- Purpose: held in a robot's bracket, it guides a sprung rod and keeps it from turning by more than 5° either way.
- Rod: hexagon, 5.9 mm across flats and 6.8 mm over its corners; slides 13 mm, greased.
- Bracket: 12.2 mm hole in a plate 3 to 7 mm thick. Two M12 × 1 nuts, 4 mm thick each, clamp the sleeve.
- Lower end: a spring, 10 mm outside, rests on it, and a shoulder 8.2 mm across strikes it.
- Upper end: an M5 nut on the rod, 8 mm across flats with bevelled corners, lands on it at the end of each stroke.
- Worst landing: 7.3 N, 50 mm off the rod's axis, before friction in the slide adds to it.
- Daily wiping; 3,000 a year.

The bore does two jobs, guiding and keying, so it is a plain hexagon, 6 mm across flats, through the full length. With the 5.9 mm rod the corners meet the flats after about 1.7° either way. Its flats are held within 0.025 mm, since all play shows up as angle.

Brass suits both turning and broaching: the sleeve is turned and threaded from bar, drilled, and the hexagon is broached. Nickel plating stands the wiping.

At 17 mm it holds two nuts and the thickest plate, 15 mm together, with a chamfer at each end. The M12 × 1 thread runs the whole way.

Each mouth is coned to 7.2 mm. This clears the bore's corners, 6.9 mm across, and leaves a flat ring, 0.5 mm wide at the shoulder, less at the nut. The flats still guide over 15.8 mm, so a landing off-centre towards a flat locks the rod only if friction exceeds 15.8 / (2 × 50) = 0.16. Towards a corner the rod wedges between two flats, and the limit falls to 0.16 × cos 30° = 0.14; it has to stay greased.

CAD program (CadQuery, mm):

```python
"""Keyed sleeve. Its hexagon bore keeps the sprung rod from turning."""

import math

import cadquery as cq

MOUNT_D = 12
KEY_AF = 6
KEYED_MOUTH_D = 7.2  # clears the hexagon's corners and leaves the stop nut a flat seat
SLEEVE_L, SLEEVE_CHAMFER = 17, 0.7


def sleeve_blank():
    """Threaded M12 x 1 from end to end, for a bracket with a 12.2 hole."""
    return (
        cq.Workplane("XY")
        .circle(MOUNT_D / 2)
        .extrude(SLEEVE_L)
        .edges("%CIRCLE")
        .chamfer(SLEEVE_CHAMFER)
    )


mouth = KEYED_MOUTH_D / 2
countersink = cq.Workplane(obj=cq.Solid.makeCone(mouth, 0, mouth))
key_bore = (
    cq.Workplane("XY")
    .polygon(6, KEY_AF / math.cos(math.pi / 6))
    .extrude(SLEEVE_L)
)

result = (
    sleeve_blank()
    .cut(key_bore)
    .cut(countersink)
    .cut(countersink.rotate((0, 0, SLEEVE_L / 2), (1, 0, SLEEVE_L / 2), 180))
)
```
